Each foot of a two-legged toy walker has two bars that reach inward under the body, so that it can stand on one foot. Datum: the leg's inner face, on the axis of the bar's hole.

- The hole is a hexagon, 4.55 mm across flats with corners up and down, through a leg 5.8 mm thick. A hook can catch 2.6 mm deep, on the hole's side.
- The floor is 4.3 mm below the axis.
- The body's weight line lies 34 mm inward; the bar must reach at least 50 mm.
- The other foot's blocks begin 59 mm inward, and its bars circle this one at 14 mm between centres.
- Worst load: 0.7 N from the floor at 34 mm.
- The bar must not turn in the leg, and must come out by hand.
- Needed: 400,000 a year.

The load at the leg is 0.7 × 34 = 24 N mm, so the peg matters more than the bar. It is a hexagon of 4.5 mm across flats, which stops the bar turning. A slit frees a tongue with a 0.3 mm hook on one side. The other half stays rigid, with a section modulus of about 4.4 mm³, and alone would see 5.5 MPa. ABS takes that easily and lets the tongue spring.

The bar runs to 56 mm, 3 mm short of the other foot's blocks. It tapers from 6.4 x 5 mm near the leg to 3.8 x 2.9 mm at the tip, as the moment falls, which also leaves room for the bars that circle it. A block of 10.6 x 7.5 x 9 mm joins it to the peg's collar.

It is injection moulded and cored from the sole with 1.3 mm walls, so the thick block doesn't sink and the hollow faces the floor. The 4 x 2.2 mm window in the block's far wall, just above the bar, can't be formed by either half of the mould: it needs a slide that draws out along the bar.

The model, in FreeCAD:

```python
"""Toe bar."""

import math
import FreeCAD as App
import Part
from FreeCAD import Vector


def lean(height, angle=1):
    """What a drafted wall loses over its height."""
    return height * math.tan(math.radians(angle))


PEG, PEG_LENGTH, FIT = 4.5, 6, 0.05  # the hexagonal peg slides into its socket; it is LINK + RAIL_PROUD long, and PEG_LENGTH only bounds the hook's cutter
SOCKET = PEG + FIT
SLIT = (-0.1, 0.9)  # from and to, off the peg's axis
CATCH = 1.3
HOOK = 0.3
HOOK_LAND = 0.1
HOOK_WIDTH = 1.4
HOOK_TIP = 4.2
TONGUE_ROOT, TONGUE_GAP = 1.5, 0.8  # in a peg whose end stays whole
LEAD_IN = 0.3
LINK = 5.3
RAIL_PROUD = 0.5
SOLE = 4.3
SOLE_SPARE = 1  # the bar's sections reach this far below the sole, which is then cut flat
TOE_COLLAR, TOE_GAP = 7.4, 1.5
TOE_BORE = 2.6
TOE_BLOCK, TOE_BLOCK_CHAMFER = (10.6, 7.5, 9), 2.7
TOE_WINDOW, TOE_WINDOW_AT = (4, 2.2), 2
TOE_ROWS = ((8, 6.4, 5), (49.5, 4.9, 4.1), (56, 3.8, 2.9))  # along the bar, width, height
TOE_FLARE = ((8, 8.6, 4.7), (12, 6, 4.5))
TOE_CHAMFER, TOE_WALL = 1.1, 1.3


def polygon(points):
    return Part.makePolygon(points + points[:1])


def hexagon(flats):
    radius = flats / 2 / math.cos(math.radians(30))
    corners = [math.radians(60 * i) for i in range(6)]
    return Part.Face(polygon([Vector(radius * math.cos(a), radius * math.sin(a), 0) for a in corners]))


def hex_peg(flats, length):
    """A peg that hangs from z = 0."""
    peg = hexagon(flats).extrude(Vector(0, 0, -length))
    end = [e for e in peg.Edges if abs(e.CenterOfMass.z + length) < 0.001]
    return peg.makeChamfer(LEAD_IN, end)


def hook_ring(bore):
    """The profile of a hook, all round a peg that hangs from z = 0; its back meets the socket's end at that depth."""
    radius = SOCKET / 2
    profile = [(0, HOOK), (0, -CATCH), (HOOK_TIP / 2, -CATCH), (radius + HOOK, -HOOK - HOOK_LAND), (radius + HOOK, -HOOK), (radius - HOOK, HOOK)]
    face = Part.Face(polygon([Vector(x, 0, z - bore) for x, z in profile]))
    return face.revolve(Vector(0, 0, 0), Vector(0, 0, 1), 360)


def hook(bore):
    """The hook on the +y side of that peg."""
    return hook_ring(bore).common(Part.makeBox(HOOK_WIDTH, PEG, 2 * PEG_LENGTH, Vector(-HOOK_WIDTH / 2, 0, -2 * PEG_LENGTH)))


def tongue_gaps(shape, bore):
    """The cutter that frees the tongue under the hook, in a peg whose end stays whole; the tongue's root lies back in the collar."""
    tip, (near, far) = bore + CATCH, SLIT
    root = Part.makeBox(2 * PEG, PEG, TONGUE_ROOT, Vector(-PEG, 0, 0))
    root = root.cut(shape(PEG).extrude(Vector(0, 0, TONGUE_ROOT)))
    profile = [(near, TONGUE_ROOT), (near, -tip - TONGUE_GAP), (PEG, -tip - TONGUE_GAP), (PEG, -tip), (far, -tip), (far, TONGUE_ROOT)]
    slit = Part.Face(polygon([Vector(-PEG, y, z) for y, z in profile])).extrude(Vector(2 * PEG, 0, 0))
    return root.fuse(slit).removeSplitter()


def toe_section(along, width, height, corner):
    side, top = width / 2 - lean(height), height - SOLE
    foot = width / 2 + lean(height) * SOLE_SPARE / (height - corner)
    bottom = -SOLE - SOLE_SPARE
    profile = [(-foot, bottom), (foot, bottom), (side, top - corner), (side - corner, top), (corner - side, top), (-side, top - corner)]
    return polygon([Vector(x, along, z) for x, z in profile])


def toe_block(width, length, height, corner):
    """A drafted block on the sole, with its two long top edges chamfered."""
    middle, top = TOE_GAP + TOE_BLOCK[1] / 2, height - SOLE
    foot, shoulder, side = width / 2, width / 2 - lean(height - corner), width / 2 - lean(height)
    front = [(-foot, -SOLE), (foot, -SOLE), (shoulder, top - corner), (side - corner, top), (corner - side, top), (-shoulder, top - corner)]
    across = Part.Face(polygon([Vector(x, 0, z) for x, z in front])).extrude(Vector(0, 2 * middle, 0))
    foot, side = length / 2, length / 2 - lean(height)
    flank = [(middle - foot, -SOLE), (middle + foot, -SOLE), (middle + side, top), (middle - side, top)]
    along = Part.Face(polygon([Vector(-width, y, z) for y, z in flank])).extrude(Vector(2 * width, 0, 0))
    return across.common(along)


def make_toe_bar():
    """The origin is the peg's root; the bar runs along +y."""
    width, length, height = TOE_BLOCK
    block = toe_block(width, length, height, TOE_BLOCK_CHAMFER)
    bar = Part.makeLoft([toe_section(*row, TOE_CHAMFER) for row in TOE_ROWS], True, True)
    flare = Part.makeLoft([toe_section(*row, TOE_CHAMFER) for row in TOE_FLARE], True, True)

    # The peg points along -y, its hook towards -x
    turn = App.Rotation(Vector(0, 0, -1), Vector(-1, 0, 0), Vector(0, 1, 0), "ZXY")
    place = App.Placement(Vector(0, 0, 0), turn).toMatrix()
    collar = Part.makeCylinder(TOE_COLLAR / 2, TOE_GAP + 1)
    peg = collar.fuse(hex_peg(PEG, LINK + RAIL_PROUD)).fuse(hook(TOE_BORE))
    peg = peg.cut(tongue_gaps(hexagon, TOE_BORE)).removeSplitter()
    part = block.fuse(bar).fuse(flare).fuse(peg.transformed(place))

    # Cored from the sole
    hollow = toe_block(width - 2 * TOE_WALL, length - 2 * TOE_WALL, height - TOE_WALL, TOE_BLOCK_CHAMFER - TOE_WALL / 2)
    part = part.cut(hollow)
    core = [toe_section(along - TOE_WALL, w - 2 * TOE_WALL, h - TOE_WALL, TOE_CHAMFER / 3) for along, w, h in TOE_ROWS[:2]]
    part = part.cut(Part.makeLoft(core, True, True))
    window = Part.makeBox(
        TOE_WINDOW[0], 3 * TOE_WALL, TOE_WINDOW[1],
        Vector(-TOE_WINDOW[0] / 2, TOE_GAP + length - 1.5 * TOE_WALL, TOE_WINDOW_AT - TOE_WINDOW[1] / 2),
    )
    part = part.cut(window)

    # Flat sole
    part = part.cut(Part.makeBox(2 * width, 80, 2 * SOLE_SPARE, Vector(-width, -10, -SOLE - 2 * SOLE_SPARE)))
    return part.removeSplitter()


result = make_toe_bar()
Part.show(result)
```
